We need the cover that closes the electronics room under a 70 g quadcopter; 50,000 a year. Millimetres, z up from the floor, y to the nose, x = 0 in the middle.

- Frame opening: 0.12 outside the line (x, y) 6.5, -29.9; 13.3, -32.6; 17.6, -15.2; 14.3, -12.2; 14.3, 12.2; 17.6, 15.2; 13.6, 32.6; 10.8, 32.4; 7.4, 34.1; 0, 35.5, mirrored.
- Frame bosses end at z 20.2, at x ±10.5, y -26.5 and 21, for 1.4 screws with 2.7 heads.
- Circuit board: underside z 20.3, with 1.4 locating pins down to z 19.5 at x ±9.6, y 8.5. Support it there.
- Under it: accessory socket 4.3 × 3.1 at y 0.45; 3.1 lens at y 28.9, down to z 15.7; tail lamps at y -21.1, behind a 7.2 × 2.6 window.
- Charging socket ends at y -24.9 and is pushed forward with 35 N, shared with the board's fixings.
- Motor leads: two of 0.6 mm from each of the four arms, one above the other under the middle of the arm's 2.3 mm side web. They come in over the cover's rim at x ±17.6, y ±15.5, down to z 18.4.

The charger needs air.

The cover is a shallow tray full of openings, all facing up or down, so it moulds in ABS without slides. The wall is 1.1 mm.

Screw heads sink into 3.2 mm wells with 0.9 mm floors. Two bosses rise to z 20.3 under the board and clear its pins with 1.9 mm holes.

A rib 7 mm wide and 1.1 thick stands 0.05 mm ahead of the charging socket. Alone under 35 N it would see 35 × 1.4 / 1.4 mm³ = 35 MPa, near the limit for ABS, so it relies on the board's fixings for part of the push.

The accessory port narrows from 6.9 × 5.9 to 5 × 3.8 mm and so leads the plug in. The floor lens looks out through a 3.6 mm hole in a low cone, which surrounds it down to z 15.6. A raised land at z 17.7 seats the tail window's lens.

Nine larger and fifteen smaller diamond vents give about 41 mm² of opening and flare open inside.

The model, in build123d:

```python
"""Belly cover."""

from functools import cache
from math import cos, radians, sqrt, tan
from build123d import *

DIAGONAL = 120
MOTOR_XY = DIAGONAL / 2 / sqrt(2)
DRAFT = 1
SIDE_ANGLE, SIDE_WEB = 40.2, 2.3
WEB_OFFSET = 5.7  # from the motor axis to the outer face of an arm's side web
CLEAR_D = 1.6
BOSS_D = 3.3
WELL_D = 3.2
WELL_FLOOR = 0.9
BELLY_SCREWS = [(x, y) for x in (-10.5, 10.5) for y in (-26.5, 21)]
BELLY_SEAT_Z = 19.3
BELLY = [(6.5, -29.9, 6), (13.3, -32.6, 0.8), (17.6, -15.2, 0.8), (14.3, -12.2, 3), (14.3, 12.2, 3), (17.6, 15.2, 0.8), (13.6, 32.6, 0.6), (10.8, 32.4, 3), (7.4, 34.1, 4), (0, 35.5, 28)]
BELLY_ROWS = [
    (-34, 5.6, 16.25, 7.8, 16.6, 12.6, 18.7),
    (-30.5, 5.6, 16.25, 8.2, 16.5, 13, 18.7),
    (-26.5, 7.3, 16.45, 13.2, 16.5, 14.9, 18.4),
    (-16, 7.3, 16.45, 16, 16.5, 17.6, 17.6),
    (-10, 7.3, 16.45, 11, 17.2, 14.5, 18.5),
    (10, 7.3, 16.45, 11, 17.2, 14.5, 18.5),
    (16, 7.3, 16.45, 16, 16.5, 17.6, 17.6),
    (27, 7.3, 16.45, 13.2, 16.5, 15, 18.4),
    (32.5, 5.6, 16.3, 8.6, 16.5, 13, 18.7),
    (37, 5.6, 16.25, 7.8, 16.6, 12.6, 18.7),
]
BELLY_Z = 16.2
BELLY_WALL = 1.1
VENT_X, VENT_LAND_Z, VENT_FLARE = 2.75, 16.55, 32
LEAD_RELIEF_Z = 18.3
USB_STOP_W, USB_STOP_T, USB_STOP_Z = 7, 1.1, 19.6  # a rib behind the charging socket, against the plug's push
VENT_FIELDS = [(-16, 4, 3, 1.5), (7.1, 3.45, 5, 1.25)]  # first y, pitch, rows, side of the diamonds
PORT_Y, PORT_MOUTH, PORT_THROAT = 0.45, (6.9, 5.9), (5, 3.8)
TAIL_LIGHT_Y = -21.1
TAIL_LIGHT_W = 7.2
TAIL_LIGHT_L = 2.6
LENS_SEAT_Z = 17.7
LENS_RIM = 0.8
FLOW_Y = 28.9
FLOW_CONE = (7.4, 4.4)
FLOW_Z = 15.6
FLOW_D = 3.6
BOARD_Z = 20.3
BOARD_PINS = [(side * 9.6, 8.5) for side in (-1, 1)]
USB_Y = -29.9
USB_L = 5
SUB, CUT = Mode.SUBTRACT, Mode.INTERSECT
ON_BASE = (Align.CENTER, Align.CENTER, Align.MIN)
ON_TOP = (Align.CENTER, Align.CENTER, Align.MAX)


def outline(corners):
    """A sketch through the corners, rounded where they give a radius."""
    with BuildSketch() as sketch:
        Polygon(*[c[:2] for c in corners], align=None)
        for c in corners:
            if len(c) > 2:
                fillet(sketch.vertices().sort_by_distance((c[0], c[1], 0))[0], c[2])
    return sketch.sketch


def mirrored(half):
    """The whole outline from its half."""
    return [*half, *[(-c[0], *c[1:]) for c in reversed(half) if c[0]]]


def rectangle(a0, a1, b0, b1, r=0):
    return [(a, b, r) if r else (a, b) for a, b in ((a0, b0), (a1, b0), (a1, b1), (a0, b1))]


def prism(axis, corners, start, end, taper=0):
    """An outline extruded along x (corners are y, z), y (x, z) or z (x, y); with taper it narrows toward the end."""
    way = 1 if end > start else -1
    plane, flip = {"x": (Plane((start, 0, 0), (0, 1, 0), (way, 0, 0)), way), "y": (Plane((0, start, 0), (1, 0, 0), (0, way, 0)), -way), "z": (Plane((0, 0, start), (1, 0, 0), (0, 0, way)), way)}[axis]
    with BuildPart() as body:
        extrude(outline([(c[0], flip * c[1], *c[2:]) for c in corners]), abs(end - start), dir=(0, 0, 1))
        if taper:
            draft(body.faces().sort_by(Axis.Z)[1:-1], Plane.XY, taper)
    return plane * body.part


def turned(corners):
    """An outline (radius, z) revolved about z."""
    with BuildPart() as body:
        with BuildSketch(Plane.XZ):
            add(outline(corners))
        revolve(axis=Axis.Z)
    return body.part


def post(d, start, end, taper=DRAFT):
    """A round boss or core pin along z, d across at its end and wider toward its start."""
    return turned([(0, start), (d / 2 + abs(end - start) * tan(radians(taper)), start), (d / 2, end), (0, end)])


def at_each(places, body):
    return [Pos(*place) * body for place in places]


def both_sides(*bodies):
    return [b for body in bodies for b in (body, body.mirror(Plane.YZ))]


def four_arms(*bodies):
    return [b for body in both_sides(*bodies) for b in (body, body.mirror(Plane.XZ))]


def between(rows, t):
    """The row at t on smooth curves that pass through the given rows and never overshoot them."""
    k = max(i for i in range(len(rows) - 1) if i == 0 or rows[i][0] <= t)
    h = rows[k + 1][0] - rows[k][0]
    f = (t - rows[k][0]) / h

    def slope(i, j):
        p, q = ((rows[n + 1][j] - rows[n][j]) / (rows[n + 1][0] - rows[n][0]) for n in (max(i - 1, 0), min(i, len(rows) - 2)))
        return 2 * p * q / (p + q) if p * q > 0 else 0

    return (t, *((1 - f) ** 2 * ((1 + 2 * f) * rows[k][j] + f * h * slope(k, j)) + f * f * ((3 - 2 * f) * rows[k + 1][j] + (f - 1) * h * slope(k + 1, j)) for j in range(1, len(rows[0]))))


def evenly(rows, count):
    return [between(rows, rows[0][0] + (rows[-1][0] - rows[0][0]) * k / (count - 1)) for k in range(count)]


def across(y):
    """The plane x, z at y."""
    return Plane.XZ.offset(-y)


def side_web(x, depth=0):
    """The point in plan at x that lies depth behind the side web's outer face."""
    return x, MOTOR_XY + (x - MOTOR_XY) * tan(radians(SIDE_ANGLE)) - (WEB_OFFSET - depth) / cos(radians(SIDE_ANGLE))


def above_belly(lift=0):
    """All that lies above the belly's outer surface, raised by lift."""
    sections = []
    for y, *sizes in evenly(BELLY_ROWS, 36):
        strip, knee, rim = ((x, z + lift) for x, z in zip(sizes[::2], sizes[1::2]))
        with BuildSketch(across(y)) as section:
            with BuildLine():
                side = [Bezier(strip, knee, rim, (19.5, rim[1] + 0.3)), Line((19.5, rim[1] + 0.3), (19.5, 26 + lift))]
                mirror(side, Plane.YZ)
                ThreePointArc(strip, (0, BELLY_Z + lift), (-strip[0], strip[1]))
                Line((19.5, 26 + lift), (-19.5, 26 + lift))
            make_face()
        sections.append(section.sketch.face())
    with BuildPart() as body:
        loft(sections)
    return body.part


def belly_wells():
    r = WELL_D / 2
    return at_each(BELLY_SCREWS, turned([(0, 15), (r + 1.9, 15), (r + 0.03, 16.9), (r, BELLY_SEAT_Z), (0, BELLY_SEAT_Z)]))


@cache
def make_belly_cover():
    with BuildPart() as cover:
        add(prism("z", mirrored(BELLY), 15, 22))
        add(above_belly(), mode=CUT)
        add(above_belly(BELLY_WALL), mode=SUB)
        inside = BELLY_Z + BELLY_WALL - 0.1
        r, top = WELL_D / 2 + WELL_FLOOR, BELLY_SEAT_Z + WELL_FLOOR
        add(at_each(BELLY_SCREWS, turned([(0, inside + 0.3), (r + 0.04, inside + 0.3), (r, top - 0.5), (r - 0.5, top), (0, top)])))
        add(at_each(BOARD_PINS, post(BOSS_D + 0.6, inside + 0.3, BOARD_Z)))
        add(at_each(BOARD_PINS, post(CLEAR_D + 0.3, BOARD_Z + 0.5, BOARD_Z - 1.7)), mode=SUB)
        stop = USB_Y + USB_L + 0.05
        add(prism("z", rectangle(-USB_STOP_W / 2, USB_STOP_W / 2, stop, stop + USB_STOP_T), inside, USB_STOP_Z, DRAFT))
        add([*belly_wells(), *at_each(BELLY_SCREWS, post(CLEAR_D, 18, 21, 0))], mode=SUB)
        # cone of the flow window
        with Locations((0, FLOW_Y, FLOW_Z)):
            Cone(FLOW_CONE[1] / 2, FLOW_CONE[0] / 2 + 0.4, 1, align=ON_BASE)
            Cylinder(FLOW_D / 2, 6, mode=SUB)
        # tail light and accessory port
        with Locations((0, TAIL_LIGHT_Y, LENS_SEAT_Z)):
            Box(TAIL_LIGHT_W + 2 * LENS_RIM, TAIL_LIGHT_L + 2 * LENS_RIM, 0.8, align=ON_TOP)
        with BuildSketch(Plane.XY.offset(15)):
            with Locations((0, TAIL_LIGHT_Y)):
                RectangleRounded(TAIL_LIGHT_W, TAIL_LIGHT_L, 0.5)
        extrude(amount=4, mode=SUB)
        for z, size in ((BELLY_Z - 0.05, PORT_MOUTH), (inside - 0.2, PORT_THROAT), (inside + 1, PORT_THROAT)):
            with BuildSketch(Plane.XY.offset(z)):
                with Locations((0, PORT_Y)):
                    RectangleRounded(*size, 0.3)
        loft(ruled=True, mode=SUB)
        # diamond vents in staggered rows, flared inside
        for first, pitch, rows, side in VENT_FIELDS:
            diamond = rectangle(-side / 2, side / 2, -side / 2, side / 2, 0.35)
            vent = Rot(0, 0, 45) * (prism("z", diamond, 15, VENT_LAND_Z) + prism("z", diamond, VENT_LAND_Z, inside + 0.4, -VENT_FLARE))
            add(at_each([(x, first + pitch * (row + (0 if x else 0.5))) for row in range(rows) for x in (-VENT_X, 0, VENT_X)], vent), mode=SUB)
        # reliefs where the motor leads come in over the rim
        add(four_arms(Pos(*side_web(BELLY[2][0], SIDE_WEB / 2)) * Rot(0, 0, SIDE_ANGLE) * prism("z", rectangle(-2.5, 1, -0.6, 0.6), LEAD_RELIEF_Z, 21)), mode=SUB)
    return cover.part


result = make_belly_cover()
```
